The body of a robot's gripper carries a motor, a sliding crosshead and two pairs of finger links.

- Datum: the end face of a tube, 66 mm outside and 60.6 mm inside, that holds the body with four M3 screws through its wall, 5 mm from the end; z points to the fingers.
- The motor, 36 mm across, hangs in the tube with its face at z = 1, on two M3 screws 26 mm apart. Its M6 screw runs up the axis.
- A 14 x 5 mm thrust bearing, at z = 5.2 to 10.2, pushes toward the fingers with up to 1,000 N.
- The crosshead is 12 mm high, and its middle moves from z = 33.7 to 48.2. It must not turn. Its two ears are 10 mm wide and span 29.7 mm.
- The links are 20 mm thick and turn on 4 mm pins, 40 mm long, at y = ±27, z = 41 and y = ±11, z = 60. An outer pin carries up to 810 N.
- 400 a year.

A round spigot, a deep pocket and two side walls in one piece suit an investment casting in A356. Spigot, bearing seat, grooves and pin holes are milled.

The spigot is 10 mm long and fits the tube with 0.03 mm of play, with four radial threads for its screws. Above it the body flattens to 42 mm thick. A 20.5 mm slot leaves 0.25 mm beside the links and 10.75 mm of wall each side. The pins end 1 mm inside the outer faces, so each wall holds 9.75 mm of them: 810 N over 2 x 4 x 9.75 mm is 10 MPa.

The thrust bearing drops into a 14.3 mm bore from the motor's side and bears on 2.8 mm of floor. 1,000 N shears that floor with 8 MPa. The motor's screws go in from the pocket above.

A 10 mm groove in each wall guides the crosshead's ears and keeps it from turning with the screw. It is cut to 30 mm across, which leaves 6 mm of wall outside. The fingers' end is open and rounded.

The model, in CadQuery:

```python
"""Gripper body. A groove in each side wall guides the crosshead, and the floor takes the screw's thrust.
The tube's end face, the brief's z = 0, is at z = 145 here."""

import math
import cadquery as cq

DRUM_BORE = 60.6
DRUM_END = 145
PALM_D = 68
PALM_T = 42
PALM_COLLAR = 157
PALM_SHOULDER = 168
PALM_CENTRE = 189
PALM_SPIGOT = 10
PALM_FLOOR = 158
PALM_MOUTH = 176
PALM_POCKET = 44
OUTER_PIVOT = (27, 186)
INNER_PIVOT = (11, 205)
LINK_T = 20
PIN = 4
TAIL, JAW_SWING = 16, 54
CROSSHEAD_H = 12
GUIDE_W = 10
GUIDE_SPAN = 30
LEAD_SCREW = 6
GRIP_MOTOR_AT = 146
GRIP_MOTOR_PCD = 26
THRUST_D, THRUST_T, THRUST_AT = 14, 5, 150.2  # thrust ball bearing F6-14
PRESS = 0.02
SLIP = 0.03
CLEARANCE = {2.5: 2.9, 3: 3.4, 4: 4.5, 5: 5.5, 6: 6.6, 8: 9}


def top(z):
    return cq.Workplane("XY", origin=(0, 0, z))


def turned(points):
    """A solid turned about Z from the (radius, z) corners of its section."""
    return cq.Workplane("XZ").polyline(points).close().revolve(360, (0, 0, 0), (0, 1, 0))


def rounded(z, w, h, radius, height):
    return top(z).rect(w, h).extrude(height).edges("|Z").fillet(radius)


TOOL_ANGLES = (45, 135, 225, 315)


def palm_casting():
    slot = LINK_T / 2 + 0.25
    r = PALM_D / 2 - 0.5
    low = PALM_COLLAR - 1
    body = (
        cq.Workplane("YZ")
        .moveTo(-r, low)
        .lineTo(r, low)
        .lineTo(r, PALM_CENTRE)
        .threePointArc((0, PALM_CENTRE + r), (-r, PALM_CENTRE))
        .close()
        .extrude(PALM_T / 2, both=True)
    )
    body = body.intersect(rounded(DRUM_END, PALM_T, PALM_D - 0.6, 3.5, 100))
    body = body.intersect(turned([
        (0, DRUM_END),
        (PALM_D / 2 - 3, DRUM_END),
        (PALM_D / 2 - 3, PALM_COLLAR - 1),
        (PALM_D / 2 + 7, PALM_SHOULDER),
        (PALM_D / 2 + 7, 2 * PALM_CENTRE),
        (0, 2 * PALM_CENTRE),
    ]))
    collar = turned([
        (DRUM_BORE / 2 - 7, DRUM_END - PALM_SPIGOT),
        ((DRUM_BORE - SLIP) / 2, DRUM_END - PALM_SPIGOT),
        ((DRUM_BORE - SLIP) / 2, DRUM_END),
        (PALM_D / 2, DRUM_END),
        (PALM_D / 2, PALM_COLLAR - 3),
        (PALM_D / 2 - 3, PALM_COLLAR),
        (0, PALM_COLLAR),
        (0, GRIP_MOTOR_AT),
        (DRUM_BORE / 2 - 7, GRIP_MOTOR_AT),
    ])
    pocket = rounded(PALM_FLOOR, 2 * slot, PALM_POCKET, 3, 40)
    mouth = top(PALM_MOUTH).rect(2 * slot, 2 * PALM_D).extrude(2 * PALM_CENTRE - PALM_MOUTH)
    return body.union(collar).cut(pocket).cut(mouth)


PIVOTS = [(side * y, z) for side in (1, -1) for y, z in (OUTER_PIVOT, INNER_PIVOT)]
CROSSHEAD_AT = OUTER_PIVOT[1] - TAIL * math.sin(math.radians(JAW_SWING / 2))
GUIDE_FLOOR = round(CROSSHEAD_AT - CROSSHEAD_H / 2 - 0.3, 1)
THRUST_SEAT = THRUST_AT + THRUST_T

palm = palm_casting()
palm = palm.cut(top(GUIDE_FLOOR).slot2D(GUIDE_SPAN, GUIDE_W).extrude(PALM_D))

# pivot pins
palm = palm.cut(cq.Workplane("YZ").pushPoints(PIVOTS).circle((PIN - PRESS) / 2).extrude(PALM_T / 2 + 1, both=True))

# tapped M3 holes round the spigot
screw_hole = cq.Workplane("YZ", origin=(DRUM_BORE / 2, 0, DRUM_END - PALM_SPIGOT / 2)).circle(3 / 2).extrude(-7.5)
for angle in TOOL_ANGLES:
    palm = palm.cut(screw_hole.rotate((0, 0, 0), (0, 0, 1), angle))

# thrust bearing, lead screw and motor screws
palm = palm.cut(top(GRIP_MOTOR_AT).circle((THRUST_D + 0.3) / 2).extrude(THRUST_SEAT - GRIP_MOTOR_AT))
palm = palm.cut(top(THRUST_SEAT).circle(CLEARANCE[LEAD_SCREW] / 2).extrude(PALM_FLOOR - THRUST_SEAT))
palm = palm.cut(
    top(GRIP_MOTOR_AT)
    .pushPoints([(0, GRIP_MOTOR_PCD / 2), (0, -GRIP_MOTOR_PCD / 2)])
    .circle(CLEARANCE[3] / 2)
    .extrude(PALM_FLOOR - GRIP_MOTOR_AT)
)

result = palm
```
